- Soft lining in a robot's cup gripper. Two pads, one on each finger, keep a full cup upright while others above carry it by the rim.
- The finger is a metal arc of 47 mm inner radius round the cup's centre. It runs at least 35° to each side of the line on which the fingers close. The finger ends 4 mm below the height at which the pad's middle should bear.
- The cup's wall is 82 mm across here and tapers by 0.1 mm of radius per mm of height. With the fingers shut, the pad should touch it without pressing.
- Each finger opens 10 mm. The cup then comes in from the front, square to the closing line.
- Contact with drink and food; wiped daily.
- 800 a year.

Between the finger's 47 mm radius and the cup's 41 mm lie 6 mm, and the pad fills 5.6 mm of them. Cut from 8 mm food-grade silicone sheet, it needs no mould, and another cup needs only another outline. It is glued to the finger.

- **Arc:** 30° to each side. Open, the pad's end then stands 41.4 x cos 30° + 10 = 45.9 mm from the centre line, and the cup, whose radius is 41.4 mm at the pad's upper edge, passes. At 45° it would be 39.3 mm, and the cup would catch.
- **Ends:** the inner corners are rounded to 2 mm, so they guide the cup in.
- **Height:** over 8 mm the cup's radius changes by 0.8 mm. The cut face is straight, so with the 41 mm radius that the cup has at the pad's middle it would press by 0.4 mm at the upper edge. It should only touch, so the inner radius is 41.4 mm (`wall` = 82.8). The upper edge then just touches the cup, and the lower edge stands 0.8 mm clear.

The part in build123d (millimetres):

```python
"""Lower finger pad, drawn with the finger open and its lower face on z = 0.

x runs forward from the front of the gripper's rail, y outward from the gripper's middle along the closing line.
The arc's centre, which meets the cup's when the fingers shut, lies at x = 76, y = 10.
"""

import math
from build123d import *

JAW_STROKE = 10
CUP_X, CUP_WALL = 76, (88, 82)  # the kiosk's cup with the 95 rim: its middle from the rail, and its wall under the rim and at the lower pads
CUP_TAPER = 0.1  # what the cup's radius gains per mm of height
CRADLE_R = 47
PAD_H = 8
PAD_ANGLE = 30
CUT = Mode.SUBTRACT


def turned(angle, r=1):
    return Vector(r * math.cos(math.radians(angle)), r * math.sin(math.radians(angle)))


CUP = Vector(CUP_X, JAW_STROKE)
wall = CUP_WALL[1] + CUP_TAPER * PAD_H  # the cup's width at the pad's upper edge, half of PAD_H above its middle

with BuildPart() as pad:
    with BuildSketch() as shape:
        with Locations(CUP):
            Circle(CRADLE_R)
            Circle(wall / 2, mode=CUT)
            Polygon((0, 0), *[turned(90 + side * PAD_ANGLE, 2 * CRADLE_R) for side in (-1, 1)], align=None, mode=Mode.INTERSECT)
        fillet(shape.vertices().sort_by_distance(CUP)[:2], 2)
    extrude(amount=PAD_H)

result = pad.part
```
